A 1 W engraving laser is focused by moving its lens along the beam by hand. This part holds the lens and is what the user turns. Depths are from the module's front face, which is 33 mm square.

- The brass barrel inside has an M9 x 0.5 thread from the face to depth 13, then a clear bore to a floor at depth 16.
- The diode's seat is at depth 18. In normal focus the lens's flat rear face lies at about depth 9.5, with 2 mm of adjustment inward.
- Lens: glass, 6 mm across, rim 2 mm thick. Its front bulges 0.7 mm within 4.8 mm, and it must not be pressed on.
- A spring, 8 mm outside and 6.8 mm inside, stands on the barrel's floor and pushes outward to take up the thread's play.
- The beam leaves through the part.
- Smoke and dust; handled with bare fingers.
- 400 a year.

Fine focus calls for the barrel's own thread: at 0.5 mm a turn, the 2 mm of adjustment is four turns. The part is a threaded stem with a head to grip, turned in one piece so that lens and thread share an axis.

The stem is 12 mm long. In normal focus the head stands 2 mm off the module's face, so the stem's end is at depth 10 and the head's contact limits the inward travel. The lens sits in the stem's end, in a seat 6.1 mm across and 2.5 mm deep. That puts its rear face at depth 9.5, half a millimetre inside the rim, so the spring bears on the rim and never on the glass. Nor does the spring hold the lens, which would fall through its 6.8 mm inside: the lens is glued in round its edge, with the glue kept below the rim and off the middle 4.8 mm.

A 5 mm through bore lets the beam out and clears the lens's bulge. A relief of 8 mm across behind the head lets the thread run out.

The head is 18 mm across, 9 mm long and knurled. Aluminium 6061-T6, anodised black, keeps stray reflections down.

The model, in OpenSCAD:

```openscad
// Focus ring. The knurled head lies below z = 0, the threaded stem with the lens seat above it.
// z runs into the module; in normal focus z = 0 is 2 mm in front of its face, so depth is z - 2.
// The knurl and the M9 x 0.5 thread are drawn plain.

$fn = 96;

FOCUS_D = 9;
RING_D = 18;
RING_L = 9;
RING_EDGE = 1;
RING_STEM = 12;
RING_BORE = 5;
RING_RELIEF = [8, 1.5];  // diameter, length
STEM_EDGE = 0.4;
LENS_SEAT = [6.1, 2.5];  // diameter, depth

module ring() {
    rotate_extrude()
        polygon([
            // knurled head
            [RING_BORE / 2, -RING_L],
            [RING_D / 2 - RING_EDGE, -RING_L],
            [RING_D / 2, -RING_L + RING_EDGE],
            [RING_D / 2, 0],
            // relief
            [RING_RELIEF[0] / 2, 0],
            [RING_RELIEF[0] / 2, RING_RELIEF[1]],
            // threaded stem
            [FOCUS_D / 2, RING_RELIEF[1]],
            [FOCUS_D / 2, RING_STEM - STEM_EDGE],
            [FOCUS_D / 2 - STEM_EDGE, RING_STEM],
            // lens seat
            [LENS_SEAT[0] / 2, RING_STEM],
            [LENS_SEAT[0] / 2, RING_STEM - LENS_SEAT[1]],
            [RING_BORE / 2, RING_STEM - LENS_SEAT[1]]
        ]);
}

ring();
```
